- Job: one of two contact faces under a floor robot, through which its dock charges it.
- The dock touches each pad from below with one sprung contact. The two contacts are 78 mm apart, and the robot parks up to 7 mm off in any direction.
- Current: 0.8 A at 15 V, for about six hours a day.
- The pad lies on a flat land of the robot's plastic belly. The skin there is 2.5 mm thick, may be pierced, and can be reached from inside during assembly. The land is 25 mm long in the driving direction.
- A wire must be soldered to the pad inside the robot.
- Surroundings: dust, damp floors, and the contact's rubbing at each docking.
- 120,000 a year.

A parking error of 7 mm each way asks for a face of at least 14 × 14 mm plus the contact's own width. I make it 22 × 19 mm with 4 mm corners, which stays on the 25 mm land.

Brass strip 0.3 mm thick suits a progressive die at this volume, and 5 µm of nickel keeps the face from tarnishing on damp floors.

The pad fastens itself. Two tabs, 4 mm wide, turn up from its short sides, pass through the belly and are folded inward over 3 mm. Face and folded ends are 2.5 mm apart, the thickness of the skin, so they grip it without screw or glue. A small notch on each side of a tab's root lets it bend without tearing the face. One folded end also takes the solder joint. A tab's section is 4 × 0.3 = 1.2 mm², so 0.8 A gives 0.7 A/mm², which doesn't warm it noticeably.

The part in CadQuery (millimetres):

```python
"""Charging pad. Its two tabs pass through the belly and are folded over inside."""

import math
import cadquery as cq

WALL = 2.5
PAD_W, PAD_L, PAD_R, PAD_T, PAD_TAB, PAD_FOLD = 22, 19, 4, 0.3, 4, 3

folded = True

r, edge, top = PAD_T, PAD_W / 2, WALL + 2 * PAD_T
tip = [(edge, top, 2 * r), (edge - PAD_T - PAD_FOLD, top), (edge - PAD_T - PAD_FOLD, top - PAD_T), (edge - PAD_T, top - PAD_T, r)]
rise = top + PAD_FOLD - (2 - math.pi / 2) * 1.5 * r

notches = (
    cq.Workplane("XY")
    .pushPoints([(-edge, 0), (edge, 0)])
    .rect(2, PAD_TAB + 1)
    .extrude(PAD_T)
    .edges("|Z")
    .fillet(0.2)
)
pad = cq.Workplane("XY").rect(PAD_W, PAD_L).extrude(PAD_T).edges("|Z").fillet(PAD_R).cut(notches)

# A corner's third number is its radius.
corners = [
    (edge - 2, 0),
    (edge, 0, 2 * r),
    *(tip if folded else [(edge, rise), (edge - PAD_T, rise)]),
    (edge - PAD_T, PAD_T, r),
    (edge - 2, PAD_T),
]
tab = cq.Workplane("XZ").polyline([c[:2] for c in corners]).close().extrude(PAD_TAB / 2, both=True)
for x, z, radius in (c for c in corners if len(c) == 3):
    tab = tab.edges("|Y").edges(cq.selectors.NearestToPointSelector((x, 0, z))).fillet(radius)

result = pad.union(tab).union(tab.mirror("YZ"))
```
